A torque limiter needs one spring to clamp its friction faces. The spring sits round a 63.5 mm barrel, between a flat plate 127 mm across and a second plate 90 mm across that has a centring spigot 69 mm in diameter and 2 mm high. Setting the unit closes the two plates by 3.2 mm from first contact. At that point the spring must give at least 7.0 kN, while the friction lining accepts 7.8 kN. When the lining has worn by 1 mm the force may fall by no more than 10%. There is about 18 mm of axial room for the free spring. It is loaded once and left, in a dry, dusty place; 6,000 are made yearly.

A linear spring would need 10 mm of travel to lose only 10% in 1 mm, and there is 3.2 mm. A thin disc with a deep cone has a force curve that levels off, so one disc does it: 116 mm outside, 2.5 mm thick, with a 4.3 mm cone, 1.72 times the thickness.

At 3.2 mm it is pressed to 74% of the cone. The standard disc formula gives 8.3 kN there, and about 4% less after 1 mm of wear. I expect nearer 7.7 kN from so thin a disc; a load test must settle it. The 70 mm hole is 1 mm larger in diameter than the spigot, because it closes by about 0.7 mm under load.

It is blanked from spring steel, coned, hardened and preset. Presetting matters: the same formula puts about 2.2 GPa of compression on the upper inner edge. The upper outer edge is rounded to 0.5 mm.

CAD program (FreeCAD, mm):

```python
"""Disc spring."""

from math import hypot

import FreeCAD as App
import Part
from FreeCAD import Vector

SPRING_D, SPRING_T, SPRING_EDGE_R = 116, 2.5, 0.5
SPRING_BORE, SPRING_CONE = 70, 4.3
SPRING_WALL = SPRING_T * hypot(1, 2 * SPRING_CONE / (SPRING_D - SPRING_BORE))  # along the axis

outer, inner = SPRING_D / 2, SPRING_BORE / 2
profile = Part.makePolygon([
    Vector(outer, 0, 0),
    Vector(outer, 0, SPRING_WALL),
    Vector(inner, 0, SPRING_CONE + SPRING_WALL),
    Vector(inner, 0, SPRING_CONE),
    Vector(outer, 0, 0),
])
spring = Part.Face(profile).revolve(Vector(0, 0, 0), Vector(0, 0, 1), 360)

# the upper outer rim
rim = [
    e for e in spring.Edges
    if isinstance(e.Curve, Part.Circle)
    and abs(e.Curve.Radius - outer) < 1e-6
    and abs(e.Curve.Center.z - SPRING_WALL) < 1e-6
]
spring = spring.makeFillet(SPRING_EDGE_R, rim)

result = spring
Part.show(result)
```
